A motor stands out of the side of a welding robot's shoulder and needs protection from spatter, dust and knocks.

- Datum: the end face of the round housing, 202 mm across, with four M4 threads on a 194 mm circle at 45°.
- The motor is on the housing's axis, 80 mm square, and stands 100.4 mm out of the face.
- Its socket faces forward. It reaches 49 mm from the axis, between 40 and 56 mm from the face.
- A 12 mm sleeved cable comes in from the front, opposite the socket, through a rubber grommet for a 16 mm hole in 2 mm sheet. The plug on its end passes that hole when the grommet is out.
- Fitters take the cover off to reach the motor.
- No load but its own weight and an occasional knock.
- 400 a year.

A round cover over a round housing can be spun from soft aluminium sheet on one former. At 400 a year that is cheaper than a drawing die.

The shell is 2 mm thick and 104 mm deep inside, which leaves 3.6 mm beyond the motor's end. It tapers from 172 mm at the open end to 124 mm at the crown, so it comes off the former freely. Beside the socket the inside radius is 74 mm, which leaves 25 mm for the cable's plug. A 12 mm cable could not turn in that room, so its hole faces the socket and it runs straight in.

The rim is rolled out to a flat flange 203 mm across, which reaches the housing's edge, with four 4.5 mm holes drilled in a jig. The 16 mm cable hole is 52 mm from the face, level with the socket. It is drilled square to the sloping wall so that the grommet sits flat.

The model, in build123d:

```python
"""Motor cover."""

import math
from typing import NamedTuple
from build123d import *

CLEAR = {3: 3.4, 4: 4.5, 5: 5.5, 6: 6.6, 8: 9, 10: 11, 12: 13.5}
SINK = {3: 6.5, 4: 8, 5: 10, 6: 11, 8: 14, 10: 18, 12: 20}
SHELL = 2  # spun caps
X, Y, Z = Vector(1, 0, 0), Vector(0, 1, 0), Vector(0, 0, 1)


class Holes(NamedTuple):
    """Like holes: their mouths, the way out of the metal, and a counterbore (diameter, depth)."""
    points: list
    out: Vector
    d: float
    depth: float
    kind: str = "drill"  # or "tap", "ream"
    through: bool = True
    sink: tuple = (0, 0)
    pitch: float = 0
    point: float = 0.18  # the height of the drill's cone, by its diameter


class Bore(NamedTuple):
    """A round seat that goes depth into the face at 'at'. core: the hole that is there already; island: a spigot that stays."""
    at: tuple
    out: Vector
    d: float
    depth: float
    core: float = 0
    island: float = 0
    lead: float = 0


class Flat(NamedTuple):
    """A rectangular face or window, size across the two other axes, cut depth into the face at 'at'."""
    at: tuple
    out: Vector
    size: tuple
    depth: float
    corner: float = 10
    rim: float = 0  # only a band of this width holds metal


class Groove(NamedTuple):
    """A groove round the Z axis, from the diameter d down to root."""
    d: float
    root: float
    z0: float
    z1: float


def sin(a):
    return math.sin(math.radians(a))


def cos(a):
    return math.cos(math.radians(a))


def across(axis):
    """The two other axes, in alphabetical order."""
    return [a for a in (X, Y, Z) if abs(a.dot(axis)) < 0.5]


def around(centre, axis, pcd, angles, start=0):
    """Points on a bolt circle: so many, evenly spaced, or at these angles."""
    u, v = across(axis)
    if isinstance(angles, int):
        angles = [start + 360 * k / angles for k in range(angles)]
    return [Vector(centre) + (u * cos(a) + v * sin(a)) * (pcd / 2) for a in angles]


def cleared(points, out, m, depth, sunk=0):
    return Holes(points, out, CLEAR[m], depth, sink=(SINK[m], sunk) if sunk else (0, 0))


def spun(profile, origin=(0, 0, 0), axis=Z):
    """A body of revolution from (diameter, height) points."""
    plane = Plane(origin, z_dir=axis)
    outline = Wire.make_polygon([plane.from_local_coords((d / 2, 0, h)) for d, h in profile])
    return Solid.revolve(Face(outline), 360, Axis(origin, axis))


def outline(centre, axis, corners, r=0):
    """A closed wire square to the axis, from points on the two other axes; a third number is that corner's radius."""
    u, v = across(axis)
    points = [Vector(centre) + u * c[0] + v * c[1] for c in corners]
    edges, ends = [], []
    for k, here in enumerate(points):
        radius = corners[k][2] if len(corners[k]) > 2 else r
        back, on = (points[k - 1] - here).normalized(), (points[(k + 1) % len(points)] - here).normalized()
        half = math.acos(back.dot(on)) / 2
        ends.append((here + back * (radius / math.tan(half)), here + on * (radius / math.tan(half))))
        if radius:
            edges.append(Edge.make_three_point_arc(ends[-1][0], here + (back + on).normalized() * (radius / math.sin(half) - radius), ends[-1][1]))
    edges += [Edge.make_line(a[1], b[0]) for a, b in zip(ends, ends[1:] + ends[:1]) if (a[1] - b[0]).length > 1e-6]
    return Wire.combine(edges)[0]


def rectangle(u0, u1, v0, v1):
    return [(u0, v0), (u1, v0), (u1, v1), (u0, v1)]


def tool_room(cut):
    """What the tools of one feature take away."""
    if isinstance(cut, Groove):
        return [spun(bush(cut.root, cut.d + 1, cut.z0, cut.z1))]
    if isinstance(cut, Flat):
        (wide, high), at = cut.size, Vector(cut.at)
        return [Solid.extrude(Face(outline(at, cut.out, rectangle(-wide / 2, wide / 2, -high / 2, high / 2), cut.corner)), cut.out * -cut.depth)]
    if isinstance(cut, Bore):
        mouth = [(cut.d + 2 * cut.lead, 0), (cut.d, -cut.lead)] if cut.lead else [(cut.d, 0)]
        return [spun([(cut.island, 0), *mouth, (cut.d, -cut.depth), (cut.island, -cut.depth)], cut.at, cut.out)]
    (sink, sunk), d, depth = cut.sink, cut.d, cut.depth
    top = [(sink, 3), (sink, -sunk), (d, -sunk)] if sink else [(d, 1)]
    if cut.through:
        end = [(d, -depth - 0.5), (0, -depth - 0.5)]
    else:
        core, run_on = {"tap": (d - cut.pitch, 2 * cut.pitch), "ream": (d - 0.2, 1), "drill": (d, 0)}[cut.kind]
        end = [(d, -depth), *([(core, -depth), (core, -depth - run_on)] if run_on else []), (0, -depth - run_on - cut.point * core)]
    return [spun([(0, top[0][1]), *top, *end], p, cut.out) for p in cut.points]


def machine(cuts):
    """Cuts the features into the piece that is being built."""
    for cut in cuts:
        add(tool_room(cut), mode=Mode.SUBTRACT)


def bush(bore, d, z0, z1):
    return [(bore, z0), (d, z0), (d, z1), (bore, z1)]


class Cap(NamedTuple):
    """A spun cap, by its inside: from the crown at z = 0, (diameter, z, corner radius) out to the rim."""
    line: list
    holes: list = []


def cap_line(cap, out=0):
    """The inside, or the skin that lies so far outside it, as an open wire in the XZ plane."""
    points = [Vector(0, 0, 0), *(Vector(d / 2, 0, z) for d, z, _ in cap.line)]
    ways = [(b - a).normalized() for a, b in zip(points, points[1:])]
    normals = [Vector(w.Z, 0, -w.X) for w in ways]
    edges, start = [], points[0] + normals[0] * out
    for k, (_, _, r) in enumerate(cap.line[:-1]):
        turn = math.copysign(1, ways[k].cross(ways[k + 1]).Y)
        half = math.acos(ways[k].dot(ways[k + 1])) / 2
        centre = points[k + 1] - ways[k] * (r * math.tan(half)) + normals[k] * (turn * r)
        arc = [centre + n * (out - turn * r) for n in (normals[k], (normals[k] + normals[k + 1]).normalized(), normals[k + 1])]
        edges += [Edge.make_line(start, arc[0]), Edge.make_three_point_arc(*arc)]
        start = arc[2]
    return Wire([*edges, Edge.make_line(start, points[-1] + normals[-1] * out)])


HOUSING_D = 206
MOTOR_COVER_PCD = 194
MOTOR_COVER_DEPTH = 104
COVER_LEAD = Vector(74 + SHELL, 0, MOTOR_COVER_DEPTH / 2)  # where the shoulder motor's lead comes in
COVER_LEAD_WAY = Vector(MOTOR_COVER_DEPTH, 0, -24).normalized()
MOTOR_COVER = Cap([(124, 0, 14), (172, MOTOR_COVER_DEPTH, 6), (HOUSING_D - 3, MOTOR_COVER_DEPTH, 0)],
                  [cleared(around(Z * (MOTOR_COVER_DEPTH - SHELL), Z, MOTOR_COVER_PCD, 4, 45), -Z, 4, SHELL), Holes([COVER_LEAD], COVER_LEAD_WAY, 16, SHELL + 0.5)])
cap = MOTOR_COVER

inside, outside = cap_line(cap), cap_line(cap, SHELL)
section = Face(Wire.combine([*inside.edges(), *outside.edges(), Edge.make_line(inside @ 0, outside @ 0), Edge.make_line(inside @ 1, outside @ 1)])[0])
with BuildPart() as piece:
    revolve(section, Axis.Z)
    machine(cap.holes)

result = piece.part
```
